- Intermediate reduction gear for the wheel and side brush drives of a floor robot: one part for all six places.
- Turns on a fixed 2.0 mm steel pin between two bosses, 7.85 mm apart at the tightest place. Datum: the boss on the input side.
- Input: a PA6 pinion, module 0.5, 12 teeth, shift +0.3, axis 14 mm away; in two of the six places the same pinion form in acetal. Its teeth cover 0 to 3.2 mm everywhere.
- Output: drives either a 60-tooth wheel 18 mm away or a 44-tooth wheel 14 mm away, both module 0.5 with shift -0.3. Their teeth lie between 4.0 and 7.7 mm.
- All teeth 20 degrees.
- Worst torque 27 mN m, when a brush jams; about 1,800 rpm under load.
- Greased for life.
- 300,000 a year.

The centre distances settle both sets of teeth: 2 x 14 / 0.5 - 12 = 44 on the input and 2 x 18 / 0.5 - 60 = 12 on the output. The output teeth take a shift of +0.3 against undercut, and the input teeth -0.3, so all centre distances stay standard.

The 44-tooth wheel is 3 mm wide. It lies within the driving pinion's reach and stays clear of the output wheels, which begin at 4.0 mm. The whole gear is 7.5 mm long, which leaves at least 0.35 mm of end play.

In a jam, 27 mN m / 3 mm puts 9 N on an output tooth. Over 3.5 mm of contact that is about 17 MPa, which acetal takes. Acetal also slides well on the steel pin, in a 2.12 mm bore.

It is moulded in one piece. The wheel is cored 1.2 mm deep to a 1.8 mm web, so that its section stays even, and the gate's mark lies in that recess, off the running faces.

The part in CadQuery (millimetres):

```python
"""First gear."""

import math
import cadquery as cq

THIN = 1.8
PIN_RUN = 2.12
PINION, FIRST_WHEEL = (0.5, 12), (0.5, 44)
FIRST_W = 3
SHIFT = 0.3  # profile shift: plus on pinions, minus on wheels


def polar(r, angle):
    return r * math.cos(math.radians(angle)), r * math.sin(math.radians(angle))


def teeth(gear, shift, z=0):
    """A 20 degree involute outline with a tooth on +x, thinned a tenth of a module for backlash."""
    module, count = gear
    pitch, pressure = module * count / 2, math.radians(20)
    base, tip, root = pitch * math.cos(pressure), pitch + module * (1 + shift), pitch - module * (1.25 - shift)
    middle = (base + tip) / 2

    def half(r):
        roll = math.acos(min(1, base / r))
        return math.degrees((math.pi / 2 + 2 * shift * math.tan(pressure) - 0.1) / count + math.tan(pressure) - pressure - math.tan(roll) + roll)

    profile = cq.Workplane("XY", origin=(0, 0, z))
    for k in range(count):
        turn = 360 * k / count
        start = polar(base, turn - half(base))
        profile = profile.lineTo(*start) if k else profile.moveTo(*start)
        profile = (
            profile.threePointArc(polar(middle, turn - half(middle)), polar(tip, turn - half(tip)))
            .lineTo(*polar(tip, turn + half(tip)))
            .threePointArc(polar(middle, turn + half(middle)), polar(base, turn + half(base)))
            .lineTo(*polar(root, turn + half(base)))
            .lineTo(*polar(root, turn + 360 / count - half(base)))
        )
    return profile.close()


def gear_wheel(gear, width, hub_d, web=THIN):
    """A toothed rim on a web, with a hub as wide as the rim. It is cored out from the face at z = 0."""
    rim, floor = gear[0] * (gear[1] / 2 - 1.25 - SHIFT) - 1.5, width - web
    core = (
        cq.Workplane("XZ")
        .polyline([(hub_d / 2, 0), (rim, 0), (rim - 0.2, floor), (hub_d / 2 + 0.2, floor)])
        .close()
        .revolve(360, (0, 0, 0), (0, 1, 0))
    )
    return teeth(gear, -SHIFT).extrude(width).cut(core)


wheel = FIRST_WHEEL
wheel_w = FIRST_W
pinion = PINION
length = 7.5
lead = 0.3

result = (
    gear_wheel(wheel, wheel_w, 5)
    .union(teeth(pinion, SHIFT, wheel_w).extrude(length - wheel_w))
    .faces(">Z")
    .workplane(origin=(0, 0, 0))
    .cskHole(PIN_RUN, PIN_RUN + 2 * lead, 90)
)
```
